Under the hub of a chair scale hangs a cradle that holds one end of the load cell and leaves the other free. Heights are from the floor, and y runs back from the column's axis. The hub's flat underside is at z 82, with M8 threads at x ±46 and y -50, 0 and 52. The cell is 50 mm wide and 45 high, lies at y -70 to 80 and has its underside at z 60. Its fixed end has M8 threads at x ±15, y -45 and -64. The free end sinks by under 1 mm, and an adjustable M8 stop must meet it at x 0, y 64.5. The patient's 2,943 N may act anywhere from y -120 to 120. Keep 25 mm above the floor, which is mopped. 3,000 are needed a year.

The worst load sits at y 120, on the free side. It tries to tear the cell's fixed end off its seat, so that seat matters most. It is a pad about 36 mm long, longer than the 19 mm between the bolt rows; tilting about its edge, the farther two bolts pull about 7 kN each, or 190 MPa in an M8.

The cradle is a die-cast trough in A380 with a 6 mm floor and flange and walls of about 5 mm. Lengthwise and cross ribs below the floor reach down to z 38 and stiffen it against that moment.

The pad stands 2 mm above the floor, so the free end hangs clear, and only the pad needs milling flat. The trough leaves 7 mm beside the cell. A 17 mm boss gives the stop screw 12 mm of thread, and a 9 mm hole lets water out.

CAD program (FreeCAD, mm):

```python
"""Cradle."""

import FreeCAD as App
import Part
from FreeCAD import Vector
from math import radians, tan

DRAFT = 2
CAST_RIB = 3
CLEAR = {4: 4.5, 6: 6.6, 8: 9}
SIDES = (-1, 1)
HUB_BOTTOM = 82
CELL_W = 50
CELL_L = 150
CELL_Y = 5
CELL_Z = 60
CELL_BOLT_X = 15
CELL_BOLT_Y = (50, 69)
FIXED_BOLTS = [(s * CELL_BOLT_X, CELL_Y - y) for s in SIDES for y in CELL_BOLT_Y]
LIVE_Y = CELL_Y + sum(CELL_BOLT_Y) / 2
CRADLE_BOLTS = [(s * 46, y) for s in SIDES for y in (-50, 0, 52)]
CRADLE_W, CRADLE_WALL, CRADLE_FLOOR, CRADLE_BOTTOM, DRAIN = 76, 6, 52, 38, (0, -6)
CELL_PAD_L, CELL_PAD_Y, CRADLE_CHIN = 37, -53, [(-90, 57), (-58, CRADLE_BOTTOM)]
STOP_SEAT = 46
UP = Vector(0, 0, 1)


def corners(length, width, r, y, z):
    """The centre and start angle of each corner arc of a rounded rectangle."""
    dx, dy = length / 2 - r, width / 2 - r
    return [
        (Vector(dx, y + dy, z), 0),
        (Vector(-dx, y + dy, z), 90),
        (Vector(-dx, y - dy, z), 180),
        (Vector(dx, y - dy, z), 270),
    ]


def rounded(length, width, r, y, z):
    arcs = [Part.makeCircle(r, c, UP, a, a + 90) for c, a in corners(length, width, r, y, z)]
    edges = []
    for arc, following in zip(arcs, arcs[1:] + arcs[:1]):
        edges += [arc, Part.makeLine(arc.Vertexes[-1].Point, following.Vertexes[0].Point)]
    return Part.Wire(edges)


def drafted(length, width, r, y, z0, z1, draft=DRAFT, edge=0):
    """A prism that narrows from the rounded rectangle at z0 to z1, where its edge is rounded."""
    inset = abs(z1 - z0) * tan(radians(draft))
    dx, dy = length / 2 - r, width / 2 - r
    along = rib((-dx, y), (dx, y), z1, z0, width - 2 * inset, draft)
    across = rib((0, y - dy), (0, y + dy), z1, z0, length - 2 * inset, draft)
    (bottom, r_bottom), (top, r_top) = sorted([(z0, r), (z1, r - inset)])
    quarters = [
        Part.makeCone(r_bottom, r_top, top - bottom, c, UP, 90).rotated(c, UP, a)
        for c, a in corners(length, width, r, y, bottom)
    ]
    prism = along.multiFuse([across, *quarters]).removeSplitter()
    if edge:
        rim = [e for e in prism.Edges if all(abs(v.Z - z1) < 1e-5 for v in e.Vertexes)]
        prism = prism.makeFillet(edge, rim)
    return prism


def rib(a, b, tip, root, t=CAST_RIB, draft=1.5):
    """A rib from a to b, t thick at its tip."""
    foot = t / 2 + abs(root - tip) * tan(radians(draft))
    start = Vector(*a, 0)
    run = Vector(*b, 0) - start
    side = Vector(-run.y, run.x, 0).normalize()
    section = [(-t / 2, tip), (t / 2, tip), (foot, root), (-foot, root)]
    points = [start + side * u + UP * z for u, z in section]
    return Part.Face(Part.makePolygon(points + points[:1])).extrude(run)


def boss(at, d, tip, root, draft=DRAFT):
    """A round boss, d across at its tip."""
    h = root - tip
    return Part.makeCone(d / 2, d / 2 + h * tan(radians(draft)), h, Vector(*at, tip), UP)


def rods(points, z, d, length):
    return Part.makeCompound([Part.makeCylinder(d / 2, length, Vector(*p, z)) for p in points])


flange, floor = HUB_BOTTOM - CRADLE_WALL, CRADLE_FLOOR + CRADLE_WALL

ribs = [rib((0, -90), (0, -30.5), CRADLE_BOTTOM, flange + 1, 4.5)]
for x in (-32, 32):
    ribs.append(rib((x, -90), (x, 100), CRADLE_BOTTOM, flange + 1, 5))
for y in (-74, -30.5, 20, 84):
    ribs.append(rib((-70, y), (70, y), CRADLE_BOTTOM, flange + 1, 4.5))
ribs = ribs[0].multiFuse(ribs[1:]).removeSplitter()

envelope = Part.makeLoft(
    [
        rounded(76, 170, 4, CELL_Y, CRADLE_BOTTOM),
        rounded(112, 173, 4, CELL_Y, flange + 1),
    ],
    True,
)
profile = [*CRADLE_CHIN, (CRADLE_CHIN[-1][0], 0), (CRADLE_CHIN[0][0], 0), CRADLE_CHIN[0]]
chin = Part.Face(Part.makePolygon([Vector(-100, y, z) for y, z in profile])).extrude(Vector(200, 0, 0))
ribs = ribs.common(envelope).cut(chin)

result = (
    drafted(116, 174, 10, CELL_Y, HUB_BOTTOM, flange, 3)
    .fuse(drafted(CRADLE_W, CELL_L + 20, 9, CELL_Y, flange, CRADLE_FLOOR, edge=3))
    .fuse(ribs)
    .fuse(boss((0, LIVE_Y), 17, STOP_SEAT, CRADLE_FLOOR + 1, 3))
    .cut(drafted(CRADLE_W - 10, CELL_L + 10, 4, CELL_Y, HUB_BOTTOM, floor, DRAFT, 1.5))
    .fuse(drafted(CELL_W, CELL_PAD_L, 4, CELL_PAD_Y, floor, CELL_Z, 10))
    .cut(rods(CRADLE_BOLTS, flange, CLEAR[8], CRADLE_WALL))
    .cut(rods([*FIXED_BOLTS, DRAIN], CRADLE_FLOOR, CLEAR[8], 10))
    .cut(rods([(0, LIVE_Y)], STOP_SEAT, 8, 15))
    .removeSplitter()
)
Part.show(result)
```
